Button cells are dangerous to small children, so this cover on the back of a toy's head may open only with a tool, and its screw must stay with it when open.

Datum: head centre on the seam plane; x left, y rearward, z up. The back of the head is a smooth cushion that reaches y 21, and the cover should be flush with it. Its recess has a floor at y 16.8. The recess is 21.2 × 13.6 mm, centred at z −2.8, with an ear 5.8 mm wide that rises to z 9.5.

Three cells lie in a row along x; their upper side is at y 16.7 and must be kept down. Under the recess's lower edge are two slots at x ±2.7, each 2.5 wide, reaching to z −10.9, roofed at y 18.05.

The screw, at z 6.6, is bought: thread 1.7 × 3.4 mm, then a plain neck 1.2 mm thick and 5.1 mm long up to the head, which is 3.2 mm across and 1.4 mm high and whose underside sits at y 18.2. Yearly need: 200,000.

One screw and two hooks are enough: the hooks hold the lower edge and the screw the upper one. The hooks are 2.2 mm wide and 1.1 thick and reach 1.2 mm out from the door's edge, under the slots' roofs, with 0.15 mm to spare, so the door tilts in.

The screw's hole is 1.4 mm. That is smaller than the 1.7 mm thread and larger than the 1.2 mm neck. The thread is driven through once at assembly. After that the neck slides freely, and the screw can back out of the head but not fall from the door. A 3.5 mm well sinks its head, with 1.4 mm of door beneath.

The door is moulded ABS, 21 × 13.4 mm, parted at its flat rim. Its outside follows the head's curve. Solid, it would be over 4 mm thick and would sink, so a pocket leaves a 1.4 mm wall. One rib, 1 mm wide, stays at full depth and keeps the cells down with 0.1 mm of play.

The part in CadQuery (millimetres):

```python
"""Battery door. ."""

import math
import cadquery as cq

LEFT = 1
RIGHT = -1
ALONG_Y = cq.Plane((0, 0, 0), (-1, 0, 0), (0, 1, 0))
DRAFT = 1
SKIN_DRAFT = 1.5
SMALL_WELL_D = 3.5
DOOR_HOLE_D = 1.4
BAND = [(0, -15.4), (6, -15.1), (10.5, -13.8), (13.3, -10.5), (14.5, -4), (15.1, 5), (15.2, 13), (14.6, 17.6), (12.8, 20.8), (9.5, 22.4), (5, 22.9), (0, 23)]
BAND_DEPTH, BAND_FULL = 21, (4.6, 3.8, 3.3)
CELL_Z = -2.8
BAY_L = 19.6
BAY_W = 12
DOOR_Y, DOOR_LAP, DOOR_WALL, DOOR_SCREW_Z, DOOR_EAR_D, DOOR_SEAT = 16.8, 0.7, 1.4, 6.6, 5.6, 18.2
HOOK_X, HOOK_W, HOOK_L, HOOK_T = 2.7, 2.2, 1.2, 1.1


def tan(degrees):
    return math.tan(math.radians(degrees))


def whole(half):
    """A closed outline from its right half."""
    return [*half, *((-u, v) for u, v in half[-2:0:-1])]


def spaced(outline, inset=0.0, count=36):
    """Points at even steps on the smooth curve through an outline, moved inward by inset."""
    curve = cq.Edge.makeSpline([cq.Vector(u, v, 0) for u, v in outline], periodic=True)
    spots = [(curve.positionAt(k / count), curve.tangentAt(k / count)) for k in range(count)]
    return [(p.x - inset * t.y, p.y + inset * t.x) for p, t in spots]


def loop(plane, points, height, arcs=2):
    """A smooth closed wire through evenly spaced points, at a height over the plane."""
    ring = [plane.toWorldCoords((u, v, height)) for u, v in points] * 2
    way = lambda k: ((ring[k + 1] - ring[k - 1]) * 8 - (ring[k + 2] - ring[k - 2])) * (1 / 12)
    step = len(points) // arcs
    return cq.Wire.assembleEdges([
        cq.Edge.makeSpline(ring[k:k + step + 1], tangents=[way(k), way(k + step)], parameters=list(range(step + 1)), scale=False)
        for k in range(3, len(points) + 3, step)
    ])


def dome(plane, outline, depth, full, wall=0.0, sections=12):
    """A cushion lofted from an outline on the plane to its crown. full: 2 is elliptic, 5 nearly square. With wall: the room inside it."""
    points, depth = spaced(outline, wall), depth - wall
    sizes = wide, low, high = max(u for u, v in points), -min(v for u, v in points), max(v for u, v in points)
    mean = (depth + wide) / 2
    full = [1 / (0.5 - math.log2(((mean + wall) * 2 ** (0.5 - 1 / n) - wall) / mean)) for n in full]  # an even wall at the corners too
    left = lambda h, n, size: (1 - (h / depth) ** n) ** (1 / n) * (size - h * tan(SKIN_DRAFT))
    heights = [(depth - 0.02) * (1 - (1 - k / 500) ** 3) for k in range(501)]
    profile = [(h, left(h, full[0], wide)) for h in heights]
    run = [0]
    for a, b in zip(profile, profile[1:]):
        run.append(run[-1] + math.dist(a, b))
    wires = []
    for k in range(sections + 1):
        h = max(height for height, r in zip(heights, run) if r <= run[-1] * k / sections + 1e-9)
        side, below, above = (left(h, n, size) for n, size in zip(full, sizes))
        wires.append(loop(plane, [(u * side / wide, -below + (v + low) * (below + above) / (low + high)) for u, v in points], h))
    return cq.Workplane(obj=cq.Solid.makeLoft(wires))


def block(plane, at, w, h, r, start, end, draft=0.0):
    """A rectangular block with corner radius r, which narrows from start toward end by draft."""
    outline = cq.Sketch().rect(w, h).vertices().fillet(r)
    return cq.Workplane(plane).workplane(offset=start).center(*at).placeSketch(outline).extrude(end - start, taper=draft)


DOOR_W, DOOR_H = BAY_L + 2 * DOOR_LAP, BAY_W + 2 * DOOR_LAP


def band(wall=0.0):
    """The back of the middle of the head."""
    return dome(ALONG_Y, whole(BAND), BAND_DEPTH, BAND_FULL, wall)


def door_shape(start, end, draft):
    """The battery door's outline, with the ear for its screw."""
    plate = block(ALONG_Y, (0, CELL_Z), DOOR_W, DOOR_H, 1.2, start, end, draft)
    return plate.union(block(ALONG_Y, (0, DOOR_SCREW_Z - DOOR_EAR_D / 2), DOOR_EAR_D, 2 * DOOR_EAR_D, DOOR_EAR_D / 2 - 0.3, start, end, draft))


# the rib that keeps the cells down
rib_end = 0.5 + (24 - DOOR_Y) * tan(DRAFT)
rib = (
    cq.Workplane("YZ")
    .polyline([(DOOR_Y, CELL_Z - 0.5), (24, CELL_Z - rib_end), (24, CELL_Z + rib_end), (DOOR_Y, CELL_Z + 0.5)])
    .close()
    .extrude(15, both=True)
)
pocket = (
    block(ALONG_Y, (0, CELL_Z), DOOR_W - 2.4, DOOR_H - 2.4, 0.8, DOOR_Y, 24, DRAFT)
    .intersect(band(DOOR_WALL))
    .cut(rib)
)

part = door_shape(DOOR_Y, 24, DRAFT).intersect(band()).cut(pocket)
for side in (LEFT, RIGHT):
    part = part.union(block(ALONG_Y, (side * HOOK_X, CELL_Z - DOOR_H / 2 - 0.2), HOOK_W, 2 * HOOK_L - 0.4, 0.5, DOOR_Y, DOOR_Y + HOOK_T))

# the screw's thread is driven through it once, and can't fall back
screw_hole = cq.Workplane(ALONG_Y).workplane(offset=DOOR_Y).center(0, DOOR_SCREW_Z).circle(DOOR_HOLE_D / 2).extrude(24 - DOOR_Y)
well_depth = 24 - DOOR_SEAT
screw_well = cq.Workplane(obj=cq.Solid.makeCone(
    SMALL_WELL_D / 2, SMALL_WELL_D / 2 + well_depth * tan(DRAFT), well_depth,
    cq.Vector(0, DOOR_SEAT, DOOR_SCREW_Z), cq.Vector(0, 1, 0),
))

result = part.cut(screw_hole).cut(screw_well)
```
